A robot's shoulder turns 180° and its belt pulley four times as far. We want a wheel that brings the pulley's motion down to a potentiometer with 333° of track. Two a year.

Measure from the near face of the sensor plate, which is 6.5 mm thick and has a 4 mm reamed bore for the wheel's axis. On the near side, a steel pinion runs 9.6 mm from that bore: module 0.4, 12 teeth, profile shift +0.3, teeth from 0.5 to 2.5 mm off the plate. The pulley's flange begins 3 mm off.

On the far side, a circuit board with a 4.5 mm hole starts at 8.5 mm. The potentiometer's rotor fills 9.5 to 11.6 mm. It has a 4 mm D-hole, flat 1.5 mm from the centre.

The only load is the rotor's friction. The wheel must not drift endways.

At 9.6 mm centres and module 0.4 the pair has 48 teeth, so the wheel gets 36. The shoulder's 180° become 180 × 4 / 3 = 240°, inside the 333° track. A shift of -0.3 balances the pinion's and keeps the centres.

With no load but friction, acetal is strong enough and runs dry in the plate. I make wheel and shaft in one piece, so no joint can slip and falsify the angle. The teeth are 2 mm wide, in line with the pinion's, and stay 0.5 mm off the pulley.

The shaft is 3.96 mm in the 4 mm bore. A 7 mm boss on one side and an E-clip on the other hold it, with 0.1 mm of play at each; the clip fits in the 2 mm under the board. From 8.5 mm on, the shaft has its flat for the rotor, and it ends at 12.5 mm.

It is turned on a stub, which holds it while the flat is milled, then parted off and hobbed.

The part in CadQuery (millimetres):

```python
"""Sensor wheel."""

import math
import cadquery as cq

EDGE = 0.3  # lead-in on seats, spigots and shaft ends
RUNNING = 0.04
CLIP = (3.2, 7)
CLIP_GROOVE_W = 0.65
FLAT = {2: 0.75, 3: 1, 4: 1.5, 6: 2.5}  # a shaft's flat, from its axis
SENSOR_WHEEL = (0.4, 36, -0.3)
BACKLASH = 0.04
SPACER_H = 2
SENSOR_PLATE_T = 6.5
WHEEL_W = 2
WHEEL_BOSS = 0.4
WHEEL_SHAFT = 12.5


def polar(radius, angle):
    return radius * math.cos(math.radians(angle)), radius * math.sin(math.radians(angle))


def tip_d(gear):
    module, teeth, shift = gear
    return module * (teeth + 2 + 2 * shift)


WHEEL_SHAFT_D, WHEEL_CLIP_Z = 4 - RUNNING, SENSOR_PLATE_T + 0.1
SENSOR_WHEEL_OUTSIDE = [(tip_d(SENSOR_WHEEL), -0.1 - WHEEL_BOSS - WHEEL_W), (tip_d(SENSOR_WHEEL), -0.1 - WHEEL_BOSS), (7, -0.1 - WHEEL_BOSS), (7, -0.1), (WHEEL_SHAFT_D, -0.1),
                        (WHEEL_SHAFT_D, WHEEL_SHAFT - EDGE), (WHEEL_SHAFT_D - 2 * EDGE, WHEEL_SHAFT)]


def turned(outline):
    """The solid turned about Z from an outline of diameters and heights."""
    points = [(d / 2, h) for d, h in outline]
    return cq.Workplane("XZ").polyline(points).close().revolve(360, (0, 0), (0, 1))


def solid_bar(outline):
    return [(0, outline[0][1]), *outline, (0, outline[-1][1])]


def flank(module, teeth, shift, backlash):
    """The root radius, then radius and half tooth angle at the start, the middle and the tip of a 20 degree involute flank."""
    pitch, angle = module * teeth / 2, math.radians(20)
    base, involute = pitch * math.cos(angle), lambda a: math.tan(a) - a
    half = (module * (math.pi / 2 + 2 * shift * math.tan(angle)) - backlash) / (2 * pitch) + involute(angle)
    root, tip = pitch + module * (shift - 1.25), pitch + module * (shift + 1)
    start = max(root, base)
    return root, [(r, math.degrees(half - involute(math.acos(base / r)))) for r in (start, (start + tip) / 2, tip)]


def tooth_gap(module, teeth, shift, backlash, z, width):
    """The gap between two teeth, about the x axis, from height z."""
    root, points = flank(module, teeth, shift, backlash)
    left, right = [[polar(r, sign * (180 / teeth - half)) for r, half in points] for sign in (1, -1)]
    sink = points[0][0] - root
    return (
        cq.Workplane("XY", origin=(0, 0, z))
        .moveTo(*left[0])
        .threePointArc(left[1], left[2])
        .hLine(module / 2)
        .lineTo(right[2][0] + module / 2, right[2][1])
        .lineTo(*right[2])
        .threePointArc(right[1], right[0])
        .hLine(-sink)
        .lineTo(left[0][0] - sink, left[0][1])
        .close()
        .extrude(width)
    )


def tooth_gaps(gear, z, width):
    """All gaps of a spur gear from height z, with a tooth on the x axis."""
    gap = tooth_gap(*gear, BACKLASH, z, width).val()
    return cq.Compound.makeCompound(
        [gap.rotate((0, 0, 0), (0, 0, 1), 360 * (k + 0.5) / gear[1]) for k in range(gear[1])]
    )


def clip_groove(start, clip=CLIP):
    """The groove of a DIN 6799 clip, as a turned outline."""
    groove, outside = clip
    return [(groove, start), (outside, start), (outside, start + CLIP_GROOVE_W), (groove, start + CLIP_GROOVE_W)]


shaft_flat = cq.Workplane("XY", origin=(0, FLAT[4], SENSOR_PLATE_T + SPACER_H)).box(
    4, 1, WHEEL_SHAFT, centered=(True, False, False)
)

wheel = (
    turned(solid_bar(SENSOR_WHEEL_OUTSIDE))
    .cut(turned(clip_groove(WHEEL_CLIP_Z)))
    .cut(tooth_gaps(SENSOR_WHEEL, SENSOR_WHEEL_OUTSIDE[0][1], WHEEL_W))
    .cut(shaft_flat)
)

result = wheel
```
